- Inside a dry deep-sea release it joins a gear motor to the release shaft, and tells two switches where the shaft stands.
- Heights are from its lower end, in mm. The release shaft, 11.94 mm for a 12 mm bore, reaches up to 11.5 and has a flat 1 mm deep from 2.5 upward.
- The motor's shaft comes down on the same axis to 16: 8 mm, 7 across its flat, which runs up to 31. The motor's mounting plate is at 33.
- No axial force may reach the gearbox.
- Two microswitch levers, 3.6 wide, ride at heights 0.4 to 4, on opposite sides. They are set for a 20 mm round and must drop once per turn, half a turn apart. One must be down at each end of the shaft's half turn, where the shaft's flat faces a quarter turn away from both.
- Torque 3 N m, 6 at peak; half a turn per dive.
- Four a year.

One piece does both jobs, so the switches read the release shaft itself and there is no second part to slip. It is turned from 316 stainless bar, 20 mm in diameter and 29 mm long, which ends 4 mm short of the motor's plate.

The lower bore is 12 mm, 12 deep. An M4 set screw at 8 mm bears on the shaft's flat and fixes the coupler there. Above it, a broached hole with one flat fits the motor's shaft with 0.06 mm of play over 13 mm of engagement. It drives by shape and slides lengthwise, so thrust stays out of the gearbox. The bore and the broach's pilot hole are cut in one chucking to keep them in line.

The cam is the coupler's own rim. A flat 3 mm deep and 5.5 mm long at the lower end lets a switch lever drop; as the switches stand opposite each other, one flat serves both. The set screw lies above it, clear of the levers, and a quarter turn round from it, so that a lever is down at each end of the shaft's half turn.

CAD program (build123d, mm):

```python
"""Cam coupler."""

from build123d import *

MOTOR_SHAFT = 8  # shaft diameter
MOTOR_FLAT = 7  # shaft thickness at the flat
SHAFT_D = 12
CAM_D = 20
CAM_L = 29
CAM_FLAT = 3
CAM_FLAT_L = 5.5
CAM_BORE_L = 12
CAM_SCREW_Z = 8
CAM_PLAY = 0.06  # the coupler slides on the motor's flat, so that no thrust reaches the gearbox
UP = (Align.CENTER, Align.CENTER, Align.MIN)
ALONG_X = Rot(0, 90, 0)


def rims(part, d, *levels):
    """The round edges of that diameter at those heights."""
    return [e for e in part.edges().filter_by(GeomType.CIRCLE) if abs(e.radius - d / 2) < 1e-3 and any(abs(e.arc_center.Z - z) < 1e-3 for z in levels)]


def motor_bore():
    """A round hole with one flat, as the motor's shaft has."""
    with BuildSketch() as bore:
        Circle((MOTOR_SHAFT + CAM_PLAY) / 2)
        split(bisect_by=Plane.YZ.offset(MOTOR_FLAT - (MOTOR_SHAFT - CAM_PLAY) / 2), keep=Keep.BOTTOM)
    return bore.sketch


with BuildPart() as cam:
    Cylinder(CAM_D / 2, CAM_L, align=UP)
    Hole(SHAFT_D / 2, CAM_BORE_L)
    chamfer(rims(cam, CAM_D, 0, CAM_L) + rims(cam, SHAFT_D, 0), 0.5)
    extrude(motor_bore(), amount=CAM_L, mode=Mode.SUBTRACT)
    with Locations((0, CAM_D / 2 - CAM_FLAT, 0)):
        Box(CAM_D, CAM_D, CAM_FLAT_L, align=(Align.CENTER, Align.MIN, Align.MIN), mode=Mode.SUBTRACT)  # lets a switch go
    with Locations(Pos(0, 0, CAM_SCREW_Z) * ALONG_X):
        Cylinder(4 / 2, CAM_D, align=UP, mode=Mode.SUBTRACT)  # M4

result = cam.part
```
